- Fills the space between a robot's wrist shaft and the left ear of its wrist housing. Distances run outward from the wrist's middle plane.
- Shaft 50 across, thread M50x1.5 from 142 outward, locknut 70 across.
- Aluminium ear: bore 60 from 85 to 142, where a pocket for the nut begins.
- Taper roller bearing: bore 50, face of the inner ring at 70. The nut has to clamp this ring.
- Lip seal 60 x 80 x 8 in the forearm, at 71.5 to 79.5, its lip toward the bearing, needs a surface to run on.
- Fitted from outside, over the shaft and through the seal, just before the nut.
- About 10 kN radially; the joint only swings.
- One per robot, 300 a year.

The nut must squeeze the bearing and not the aluminium ear. That sets the length: from the ring at 70 to 143, 1 mm proud of the pocket's floor, so 73 mm. Ending below 142, the sleeve would let the nut land on the ear and leave the bearings loose.

The outside is 59.98 mm, which slides into the ear by hand and serves the seal as well. The bore is 50 mm and the wall 5. In the ear the load makes 10,000 / (60 x 57) = 3 MPa, little for aluminium.

I turn it from 42CrMo4 tube in two chuckings and grind the outside for the lip. Both ends have a 1 mm chamfer, which leads the sleeve into seal and ear. The sleeve enters the seal from its closed side and slides along under the lip, so this chamfer, with its edges polished round, does without a long cone.

The part in build123d (millimetres):

```python
"""Wrist sleeve. z runs inward: 0 is the nut's end, 143 from the wrist's middle plane, and 73 the bearing's end, 70 from it."""

import math
from collections import namedtuple
from functools import cache
from build123d import *

def polar(r, angle, centre=(0, 0)):
    return centre[0] + r * math.cos(math.radians(angle)), centre[1] + r * math.sin(math.radians(angle))


DRAFT = 1.5
STOCK = 4
LEAD_IN = 1
PITCH = {3: 0.5, 4: 0.7, 5: 0.8, 6: 1, 8: 1.25, 10: 1.5, 12: 1.75, 16: 2}
DRILL_POINT, CUTTER = 118, 20
SNUG = 0.02
RIM_BREAK, RIM_TIP = 1, 1.5  # the chamfer round a faced boss, wide enough for the casting's scatter, and how deep its cutter's point runs
DOWEL_FLOAT = 1  # each way along the slot that takes a reducer's dowel
WRIST_BEARING = (50, 80, 20)
WRIST_SEAL = (60, 80, 8)
SEAL_LEAD = (2.5, 5)  # rise and length of the cone that opens a seal's lip, to DIN 3760
NOSE = 80
EAR_OUT = 160
EAR_POCKET = (90, 18)


def belt_normal(a, ra, b, rb):
    """The way that the straight run from one round to the next looks."""
    return math.degrees(math.atan2(b[1] - a[1], b[0] - a[0]) - math.acos(max(-1, min(1, round((ra - rb) / math.dist(a, b), 12)))))


def outline(rounds, inset=0.0):
    """The line that a belt takes about the rounds."""
    circles = []
    for k, item in enumerate(rounds):
        if not isinstance(item, tuple):
            (xa, ya, ra), (xb, yb, rb) = rounds[k - 1], rounds[(k + 1) % len(rounds)]
            span = math.dist((xa, ya), (xb, yb))
            turn = math.acos(((ra + item) ** 2 + span ** 2 - (rb + item) ** 2) / (2 * (ra + item) * span))
            item = (*polar(ra + item, math.degrees(math.atan2(yb - ya, xb - xa) - turn), (xa, ya)), -item)
        circles.append((item[:2], item[2] - inset))
    pairs = list(zip(circles, circles[1:] + circles[:1]))
    normals = [belt_normal(*a, *b) for a, b in pairs]
    edges = []
    for k, ((a, ra), (b, rb)) in enumerate(pairs):
        swing = (normals[k] - normals[k - 1]) % 360 - 360 * (ra < 0)
        edges.append(Edge.make_three_point_arc(*(polar(ra, normals[k - 1] + swing * share, a) for share in (0, 0.5, 1))))
        if math.dist(start := polar(ra, normals[k], a), end := polar(rb, normals[k], b)) > 1e-3:
            edges.append(Edge.make_line(start, end))
    return Wire(edges)


def slab(rounds, z0, z1, edge=0, on=Plane.XY, draft=DRAFT, inset=0.0):
    """A drafted plate, widest at z0, its far edge rounded."""
    wires = [on.offset(z) * outline(rounds, inset + abs(z - z0) * math.tan(math.radians(draft))) for z in (z0, z1)]
    plate = Solid.make_loft(wires, ruled=True)
    far = plate.faces().filter_by(on).sort_by(Axis(on.origin, on.z_dir * (z1 - z0)))[-1]
    return plate.fillet(edge, far.edges()) if edge else plate


def revolved(points, on=Plane.XY):
    with BuildPart() as ring:
        with BuildSketch(Plane.XZ):
            Polygon(*(p for k, p in enumerate(points) if math.dist(p, points[k - 1]) > 1e-6), align=None)
        revolve(axis=Axis.Z)
    return ring.part if on is Plane.XY else on * ring.part


Faced = namedtuple("Faced", "name on d inner rim", defaults=[0, 0])  # rim: the diameter of the cast boss, whose edge is chamfered
Flat = namedtuple("Flat", "name on wide high")
Broken = namedtuple("Broken", "name on long")  # a chamfer on the edge along the plane's y, with the metal toward -x
Notched = namedtuple("Notched", "name on wide long")  # a flat that a cutter's side makes, reaching in from the plane's +x
Bored = namedtuple("Bored", "name on d depth cored top lead", defaults=[0, 0, LEAD_IN])
Slotted = namedtuple("Slotted", "name on d depth")  # for a dowel of that diameter, along the plane's x
Sunk = namedtuple("Sunk", "name on points d depth mouth", defaults=[0])
Reamed = namedtuple("Reamed", "name on points d depth mouth", defaults=[0])
Tapped = namedtuple("Tapped", "name on points d depth fine mouth", defaults=[0, 0])


def pilot(holes):
    """Diameter and full depth of the drill that a hole starts with."""
    if isinstance(holes, Tapped):
        pitch = holes.fine or PITCH[holes.d]
        return round(holes.d - pitch + 0.01, 1), holes.depth + math.ceil(3 * pitch)
    return (holes.d - 0.15, holes.depth) if isinstance(holes, Reamed) else (holes.d, holes.depth)


def drill_tip(d):
    return d / 2 / math.tan(math.radians(DRILL_POINT / 2))


def flat_bottomed(holes):
    return isinstance(holes, Sunk) or pilot(holes)[0] > 25


def slot_outline(slot):
    return [(way * DOWEL_FLOAT, 0, (slot.d + SNUG) / 2) for way in (-1, 1)]


def chips(feature):
    """What a feature takes out of the piece."""
    if isinstance(feature, Flat):
        return [feature.on * Solid.make_box(feature.wide, feature.high, STOCK + 1, Plane((-feature.wide / 2, -feature.high / 2, 0)))]
    if isinstance(feature, Broken):
        wedge = Wire.make_polygon([(x - RIM_BREAK, -feature.long / 2, z) for x, z in ((-1, 1), (RIM_TIP, -RIM_TIP), (2 * RIM_TIP + 1, 1))])
        return [feature.on * Solid.extrude(Face(wedge), (0, feature.long, 0))]
    if isinstance(feature, Notched):
        return [feature.on * slab([(way * feature.long / 2, CUTTER / 2, CUTTER / 2) for way in (-1, 1)], -feature.wide / 2, feature.wide, on=Plane.YZ, draft=0)]
    if isinstance(feature, Slotted):
        return [feature.on * Solid.extrude(Pos(0, 0, 1) * Face(outline(slot_outline(feature))), (0, 0, -1 - feature.depth))]
    r = feature.d / 2
    if isinstance(feature, Faced):
        broken = [(feature.rim / 2 - RIM_BREAK + k * RIM_TIP, -deep) for k, deep in enumerate((0, RIM_TIP, 0)) if feature.rim]
        return [revolved([(feature.inner / 2, 0), *broken, (r, 0), (r, STOCK + 1), (feature.inner / 2, STOCK + 1)], feature.on)]
    if isinstance(feature, Bored):
        return [revolved([(0, 0.5 - feature.top), (r + feature.lead + 0.5, 0.5 - feature.top), (r, -feature.top - feature.lead), (r, -feature.depth), (0, -feature.depth)], feature.on)]
    d, deep = pilot(feature)
    point = [(0, -deep)] if flat_bottomed(feature) else [(web, -deep - drill_tip(d - 0.1)) for web in (0.05, 0)]
    mouth = [(r + feature.mouth + 1, 1), (r, -feature.mouth)] if feature.mouth else [(r, 1)]
    hole = revolved([(0, 1), *mouth, (r, -feature.depth), (d / 2, -feature.depth), (d / 2, -deep), *point])
    return [feature.on * (Pos(at) * hole) for at in feature.points]


Turned = namedtuple("Turned", "start outside inside edge threads holes roots leads", defaults=[(), 0.5, (), (), {}, ()])


def contour(start, steps, edge, way, leads=()):
    """The (radius, z) corners of an outside (1) or inside (-1) row of steps, each standing edge chamfered."""
    points = []
    for k, (d, end) in enumerate(steps):
        for z, other, along in ((steps[k - 1][1] if k else start, k - 1, 1), (end, k + 1, -1)):
            rise = way * (d - steps[other][0]) / 2 if 0 <= other < len(steps) else math.inf
            c, long = SEAL_LEAD if z in leads else [min(edge, rise)] * 2
            points += [(d / 2 - way * c, z), (d / 2, z + along * long)][::along] if rise > 0.1 and d else [(d / 2, z)]
    return [p for k, p in enumerate(points) if not k or math.dist(p, points[k - 1]) > 1e-6]


def turned(sizes):
    inside = contour(sizes.start, sizes.inside, sizes.edge, -1) or [(0, sizes.start), (0, sizes.outside[-1][1])]
    with BuildPart() as piece:
        with BuildSketch(Plane.XZ) as half:
            Polygon(*contour(sizes.start, sizes.outside, sizes.edge, 1, sizes.leads), *inside[::-1], align=None)
            for (d, z), (next_d, _) in zip(sizes.outside, sizes.outside[1:]):
                if z in sizes.roots:
                    fillet(half.vertices().sort_by_distance((min(d, next_d) / 2, z, 0))[0], sizes.roots[z])
        revolve(axis=Axis.Z)
        for holes in sizes.holes:
            add(chips(holes), mode=Mode.SUBTRACT)
    return piece.part


WRIST_SEAT = WRIST_SEAL[2] + 2 + WRIST_BEARING[2]
EAR_FLOOR = EAR_OUT - EAR_POCKET[1]
WRIST_RING = NOSE - WRIST_SEAT + WRIST_BEARING[2]
WRIST_NUT = EAR_FLOOR + 1


def tube(outside, bore, length, edge=0.5):
    return Turned(0, [(outside, length)], [(bore, length)], edge)


WRIST_SLEEVE = tube(WRIST_SEAL[0] - SNUG, WRIST_BEARING[0], WRIST_NUT - WRIST_RING, 1)


@cache
def make_wrist_sleeve():
    return turned(WRIST_SLEEVE)


result = make_wrist_sleeve()
```
